Four sprung M3.5 screws pull a cold plate onto its chip, 110 N each, and this part passes that to the soft copper body. Datum: centre of the body's top, x lengthwise. Screws at ±41.5, ±33.1; their springs, 7 across, must sit 2.3 up. The body, 150 x 76, is cut away under them from x 36.7 to 52.6 beyond y 28.2. It offers M3 threads at x −60.7 and 57.8, y ±25.5, a 4.0 hole at y −32 and a 4.0 x 4.6 slot at y 32, both 2 deep, and a 4 mm hole at 71.6, 34.2. Ports and markings need the middle open, 110 x 26. A shroud stands 1 mm up, outside 147.6 x 74, except between x ±21.5 and ±54.8; its clips, 3.5 wide, pass at x 0 and ±60. Cord clips fit at ±32, ±32.3. 20,000 a year.

Each screw pulls 4.8 outside the copper's edge. At 2.3 thick and about 9.2 wide, the ear sees 110 x 4.8/(9.2 x 2.3²/6) = 65 MPa, even if one side carries everything. Die-cast aluminium A380 yields at about 160. Casting also forms the ledge, seats and holes in one shot, which pays at this volume.

The rails are 3.5 thick for stiffness, so the ears are sunk to bring the springs down to 2.3. A round-ended window, 132 x 49, leaves metal only round the rim.

The flat underside is the parting face. Holes widen towards it by 3 degrees a side, so the ear holes are 4.8 below and 4.56 at the spring seat. Two 3.8 pips, 1.5 long, drop into the body's hole and slot and place the ears before the screws are tightened.

A ledge 1 thick carries the shroud, and ramps at x 0 and ±60 lead its clips over the edge.

The part in FreeCAD (millimetres):

```python
"""Frame."""

import FreeCAD as App
import Part
from FreeCAD import Vector
from math import radians, tan

LENGTH, WIDTH, CORNER_R = 150, 76, 1.8
NOTCH_X1 = 52.6
NOTCH_Y = 28.2
NOTCH_R = 4.5
CORNER_HOLE = (71.6, 34.2)
SCREWS = [(x, y) for x in (-60.7, 57.8) for y in (-25.5, 25.5)]
PIP_Y = 32
PIP_D = 3.8
PIP_H = 1.5
FRAME_T, LEDGE_T, RAIL_WIDTH, EDGE_BREAK = 3.5, 1, 76.8, 0.3
DRAFT = 3  # on walls and cast holes
WINDOW_L, WINDOW_W = 132.5, 49.5
EAR_X, EAR_Y, EAR_D = 41.5, 33.1, 4.8  # to the module's four mounting screws
EAR_T, EAR_END, EAR_ROOT_R, EAR_SEAT_R, EAR_FLARE_R = 2.3, 45.6, 2, 4, 2
CREASE_Y, SIDE_SLOPE, CREASE_X, END_SLOPE = 32.3, 10, 71, 33
FACET_X, FACET_SLOPE = -63.3, 6
DECK_L, DECK_W, DECK_R, BAY_L, POST_X = 147.6, 74, 1, 43, 54.8  # the deck stands back from the shroud's ledge
CUTBACK_X, CUTBACK_Y, CORNER_SEAT_R = 68.5, -23.7, 7.5
EAR_SEAT_LEAN, CORNER_SEAT_LEAN = 35, 45
RAMP_X, RAMP_W, RAMP_LAND = 60, 4, 0.3  # mirrored on the far side
CLIP_X, CLIP_D, CLEAR_D, FRAME_HOLE_D = 32, 3.3, 4, 5  # cast holes, at the underside

ORIGIN, X, Y, Z = Vector(0, 0, 0), Vector(1, 0, 0), Vector(0, 1, 0), Vector(0, 0, 1)


def outline(notch_x, notch_r, middle_width):
    """The plan with its four notches; notch_x and notch_r are those of a notch's inner side."""
    corners = [(notch_x, middle_width / 2, CORNER_R), (notch_x, NOTCH_Y, notch_r), (NOTCH_X1, NOTCH_Y, NOTCH_R),
               (NOTCH_X1, WIDTH / 2, CORNER_R), (LENGTH / 2, WIDTH / 2, CORNER_R)]
    corners += [(x, -y, r) for x, y, r in reversed(corners)]
    corners += [(-x, y, r) for x, y, r in reversed(corners)]
    return corners[::-1]


def above(x, y, along_x, along_y):
    """The room above a plane through (x, y) of the frame's top that falls by these slopes."""
    room = Part.makeBox(400, 400, 20, Vector(-200, -200, 0))
    room.Placement = App.Placement(Vector(x, y, FRAME_T), App.Rotation(Z, Vector(along_x, along_y, 1)))
    return room


def capped(walls, bottom, top):
    """The solid within a ring of walls, closed by flat faces at the heights bottom and top."""
    caps = []
    for level in bottom, top:
        rim = [e for wall in walls for e in wall.Edges if abs(e.CenterOfMass.z - level) < 0.001]
        caps.append(Part.Face(Part.Wire(rim)))
    shell = Part.Shell(walls + caps)
    shell.sewShape()
    return Part.Solid(shell)


def drafted(corners, z, angle):
    """A plan raised from z to above the frame's top; its walls lean in by angle.

    The corners (x, y, radius) are square, rounded and counterclockwise.
    """
    height = FRAME_T - z + 0.5
    inset = height * tan(radians(angle))
    walls = []
    for i, (x, y, r) in enumerate(corners):
        last_x, last_y, _ = corners[i - 1]
        next_x, next_y, next_r = corners[(i + 1) % len(corners)]
        corner = Vector(x, y, z)
        side = Vector(next_x, next_y, z) - corner
        u = (corner - Vector(last_x, last_y, z)).normalize()
        v = Vector(side).normalize()

        # the rounded corner
        foot = corner - u * r
        slant = Part.makeLine(foot, foot + Z.cross(u) * inset + Z * height)
        walls.append(slant.revolve(foot + v * r, u.cross(v), 90))

        # the flat wall up to the next corner
        foot = corner + v * r
        slant = Part.makeLine(foot, foot + Z.cross(v) * inset + Z * height)
        walls.append(slant.extrude(side - v * (r + next_r)))
    return capped(walls, z, z + height)


def sunk_seat(x, y, z, radius, lean, flare=0):
    """Room round the hole at (x, y) from z up, open toward +x and +y, its walls leaning out; a flare blends it into the rail's edge."""
    left, low = x - radius, y - radius
    clear_r = 1  # of the corners that lie clear of the frame
    corners = [(left, low, radius), (x + 6, low, clear_r), (x + 6, y + 8, clear_r)]
    if flare:
        mouth = RAIL_WIDTH / 2 + EDGE_BREAK
        corners += [(left - 2 * flare, y + 8, clear_r), (left - 2 * flare, mouth, clear_r), (left, mouth, flare)]
    else:
        corners += [(left, y + 8, clear_r)]
    return drafted(corners, z, -lean)


def pips():
    tip_r = PIP_D / 2 - PIP_H * tan(radians(DRAFT))
    shapes = []
    for y in -PIP_Y, PIP_Y:
        pip = Part.makeCone(tip_r, PIP_D / 2, PIP_H, Vector(0, y, -PIP_H))
        tip = [e for e in pip.Edges if abs(e.CenterOfMass.z + PIP_H) < 0.001]
        shapes.append(pip.makeChamfer(EDGE_BREAK, tip))
    return shapes


def frame_cores():
    """The window and the cast holes. They widen downward, so that the casting stays on the ejector half."""
    height = FRAME_T + 0.5
    inset = height * tan(radians(DRAFT))

    # the window: at each end a half cone, then the flat wall to the other end
    low, high = WINDOW_W / 2, WINDOW_W / 2 - inset
    walls = []
    for s in 1, -1:
        end = s * (WINDOW_L - WINDOW_W) / 2
        slant = Part.makeLine(Vector(end, -s * low, 0), Vector(end, -s * high, height))
        walls.append(slant.revolve(Vector(end, 0, 0), Z, 180))
        slant = Part.makeLine(Vector(end, s * low, 0), Vector(end, s * high, height))
        walls.append(slant.extrude(Vector(-2 * end, 0, 0)))
    cores = [capped(walls, 0, height)]

    holes = [(x, y, EAR_D) for x in (-EAR_X, EAR_X) for y in (-EAR_Y, EAR_Y)]
    holes += [(x, y, CLIP_D) for x in (-CLIP_X, CLIP_X) for y in (-CREASE_Y, CREASE_Y)]
    holes += [(x, y, CLEAR_D) for x, y in SCREWS]
    holes += [(*CORNER_HOLE, FRAME_HOLE_D)]
    for x, y, d in holes:
        cores.append(Part.makeCone(d / 2, d / 2 - inset, height, Vector(x, y, 0)))
    return cores


def frame_outside():
    frame = drafted(outline(EAR_END, EAR_ROOT_R, RAIL_WIDTH), 0, DRAFT).cut(above(0, 0, 0, 0))

    # the ledge on which the shroud sits, and the cut-back corner
    deck_x, deck_y, post_y = DECK_L / 2, DECK_W / 2, WIDTH / 2 + 2
    posts = [(POST_X, deck_y), (POST_X, post_y), (BAY_L / 2, post_y), (BAY_L / 2, deck_y)]
    posts += [(-x, y) for x, y in reversed(posts)]
    deck = [(deck_x, deck_y)] + posts + [(-deck_x, deck_y), (-deck_x, -deck_y)]
    deck += [(-x, -y) for x, y in posts]
    deck += [(CUTBACK_X, -deck_y), (CUTBACK_X, CUTBACK_Y), (deck_x, CUTBACK_Y)]
    ledge = Part.makeBox(
        LENGTH + 10, WIDTH + 10, FRAME_T - LEDGE_T + 0.5, Vector(-LENGTH / 2 - 5, -WIDTH / 2 - 5, LEDGE_T)
    ).cut(drafted([(x, y, DECK_R) for x, y in deck], LEDGE_T, DRAFT))
    frame = frame.cut(ledge)

    # sloping sides and ends, and the facet of one corner
    side, end, facet = tan(radians(SIDE_SLOPE)), tan(radians(END_SLOPE)), tan(radians(FACET_SLOPE)) / 2**0.5
    for s in 1, -1:
        frame = frame.cut(above(0, s * CREASE_Y, 0, s * side))
        frame = frame.cut(above(s * CREASE_X, 0, s * end, 0))
    frame = frame.removeSplitter()
    walls = [f for f in frame.Faces if abs(min(v.Z for v in f.Vertexes) - LEDGE_T) < 0.01]
    rims = [e for f in walls for e in f.Edges if min(v.Z for v in e.Vertexes) > LEDGE_T + 0.1]
    frame = frame.makeChamfer(EDGE_BREAK, rims)
    for across in facet, side - facet:
        frame = frame.cut(above(FACET_X, CREASE_Y, -facet, across))

    # seats of the ears and of the corner hole
    ear = sunk_seat(EAR_X, EAR_Y, EAR_T, EAR_SEAT_R, EAR_SEAT_LEAN, EAR_FLARE_R)
    ears = [ear, ear.mirror(ORIGIN, Y)]
    ears += [e.mirror(ORIGIN, X) for e in ears]
    for seat in ears + [sunk_seat(*CORNER_HOLE, LEDGE_T, CORNER_SEAT_R, CORNER_SEAT_LEAN)]:
        frame = frame.cut(seat)

    # ramps that lead the shroud's clips over the ledge
    for x, width in (-RAMP_X, WIDTH), (0, RAIL_WIDTH), (RAMP_X, WIDTH):
        x0 = x - RAMP_W / 2
        profile = Part.makePolygon([
            Vector(x0, DECK_W / 2, LEDGE_T), Vector(x0, width / 2, RAMP_LAND), Vector(x0, width / 2, LEDGE_T),
            Vector(x0, DECK_W / 2, LEDGE_T),
        ])
        ramp = Part.Face(profile).extrude(Vector(RAMP_W, 0, 0))
        frame = frame.cut(ramp).cut(ramp.mirror(ORIGIN, Y))
    return frame.removeSplitter()


result = frame_outside().multiFuse(pips())
for core in frame_cores():
    result = result.cut(core)
result = result.removeSplitter()
Part.show(result)
```
